This is the straight run of an ultra-high-vacuum tee, with air at 1 bar outside and a bake at 250 °C; it must not collapse below 4 bar. Measured from the tee's centre, a flange above and a sealing insert below each have a 150.5 mm socket with its shoulder 157.5 mm away, and a loose ring of 151.5 mm bore must slide and turn on the lower half. A branch 150 mm in outside diameter, cut from the same stock, meets the run at right angles on the centre and needs its full bore open; the shop can't form closed tube, its milling cutter is 20 mm across, and it needs 50 runs a year.

The sockets and the sliding ring call for 150 mm outside. I take stock 304L vacuum tube with a 2 mm wall: a long plain tube of that size collapses at about 10 bar, where a 1 mm wall would give way at 1.3. It is sawn square to 315 mm, so that it reaches both shoulders.

A collar can't be pulled here, so the opening for the branch is a 90° vee milled into one side. Two equal tubes that cross at right angles meet on 45° planes, so a branch pointed to the same vee lies flush with the run and can be butt-welded. The vee is 150 mm wide at the tube's side. Its tip is rounded to 12 mm radius, which the 20 mm cutter can follow, and so stops 5 mm short of the axis. At the tip the two outer surfaces differ by less than 0.2 mm.

The part in build123d (millimetres):

```python
"""Run tube."""

from build123d import *

TUBE_D = 150
TUBE_R = TUBE_D / 2
WALL = 2  # bought as vacuum tube, within 0.2 on the diameter
SEAT_DEPTH = 9.5  # where the tube ends and is welded from the bore
ARM = 167  # centre to each face
TUBE_REACH = ARM - SEAT_DEPTH  # centre to each tube's end
COPE_R = 12  # the shop can't pull a collar: the branch is coped into the run and welded along the vee's edge, whose tip has this radius


def cope():
    """The vee that is cut out of the run and left on the branch; its point lies at the tee's centre and it opens toward -x."""
    with BuildPart() as vee:
        with BuildSketch(Plane.XZ) as outline:
            Polygon((0, 0), (-ARM, ARM), (-ARM, -ARM), align=None)
            fillet(outline.vertices().sort_by(Axis.X)[-1], COPE_R)
        extrude(amount=TUBE_D, both=True)
    return vee.part


with BuildPart() as run:
    Cylinder(TUBE_R, 2 * TUBE_REACH)
    Hole(TUBE_R - WALL)
    add(cope(), mode=Mode.SUBTRACT)

result = run.part
```
